- This piece closes the electronics box on the deck of an underwater crawler.
- Datum: centre of the box's opening, on its rim. The opening is 158 x 258 mm with 14 mm corners; the rim's outside is 190 x 290 mm with 30 mm corners.
- The rim has 16 M4 threads, 9 mm deep: at (±26, ±140.6), (±90.6, ±28), (±90.6, ±85) and (±83.1, ±133.1).
- A 3.53 mm O-ring lies in a groove in the rim, from 2.5 to 7.2 mm outside the opening.
- A vacuum test plug, M10 x 1 with a 7 mm stem, must screw in from above. It seals on a flat face 20 mm across.
- Load: 1.0 MPa from outside, at 100 m in sea water.
- Hands touch the outside.
- The lid has no zinc anode of its own. It shares the box's through its 16 screws, so their heads must sit on bare metal.
- 12 a year.

Sea pressure on a flat plate sets the thickness. Simply supported round the opening, a 15 mm plate sees 0.52 x 1.0 x (158/15)² = 58 MPa at its middle. The test port is there too, and a hole about doubles this to 115 MPa. The yield of 6061-T6 is about 240 MPa. A 10 mm plate would reach 260 MPa at the port and fail.

The plate bows inward by about 0.25 mm. The pressure presses it onto the rim, so the screws only have to close the seal. Their holes are plain, 4.5 mm, and M4 x 20 screws reach 5 mm into the box.

With the groove in the box, the underside stays a plain flat face. The lid is milled: both sides faced, then the outline of the rim profiled and its top edges chamfered by 0.5 mm for the hands. The holes are drilled in a jig, and the piece is hard anodised, with the seats of the 16 screw heads masked. The bare metal there connects the lid to the box's anode.

CAD program (CadQuery, mm):

```python
"""Box lid."""

import math
import cadquery as cq

BOX_ROOM_B = 158
BOX_ROOM_L = 258
BOX_ROOM_R = 14
BOX_WALL = 16
LID_T = 15
CLEARANCE = {3: 3.4, 4: 4.5, 5: 5.5, 6: 6.6, 8: 9}
EDGE_BREAK = 0.5  # on cut edges that a hand meets, where the piece is too large to tumble
VENT_D = 10  # M10 x 1


def corners(x, y):
    return [(-x, -y), (x, -y), (x, y), (-x, y)]


def grown(length, width, radius, by):
    """Sizes of a rounded rectangle, offset outward."""
    return length + 2 * by, width + 2 * by, radius + by


def rim_screws(length, width, radius, out, xs, ys):
    """Screws round a rounded opening: along its sides and in its corners."""
    slant = (radius + out) * math.sqrt(0.5) - radius
    sides = [(x, s * (width / 2 + out)) for x in xs for s in (-1, 1)] + [(s * (length / 2 + out), y) for y in ys for s in (-1, 1)]
    return sides + corners(length / 2 + slant, width / 2 + slant)


BOX_ROOM = (BOX_ROOM_B, BOX_ROOM_L, BOX_ROOM_R)
LID_SCREWS = rim_screws(*BOX_ROOM, 11.6, (-26, 26), (-85, -28, 28, 85))


def make_box_lid():
    length, width, radius = grown(*BOX_ROOM, BOX_WALL)
    return (
        cq.Workplane("XY")
        .box(length, width, LID_T, centered=(True, True, False))
        .edges("|Z")
        .fillet(radius)
        .faces(">Z")
        .edges()
        .chamfer(EDGE_BREAK)
        .faces(">Z")
        .workplane(origin=(0, 0, LID_T))
        .hole(VENT_D)
        .pushPoints(LID_SCREWS)
        .hole(CLEARANCE[4])
    )


result = make_box_lid()
```
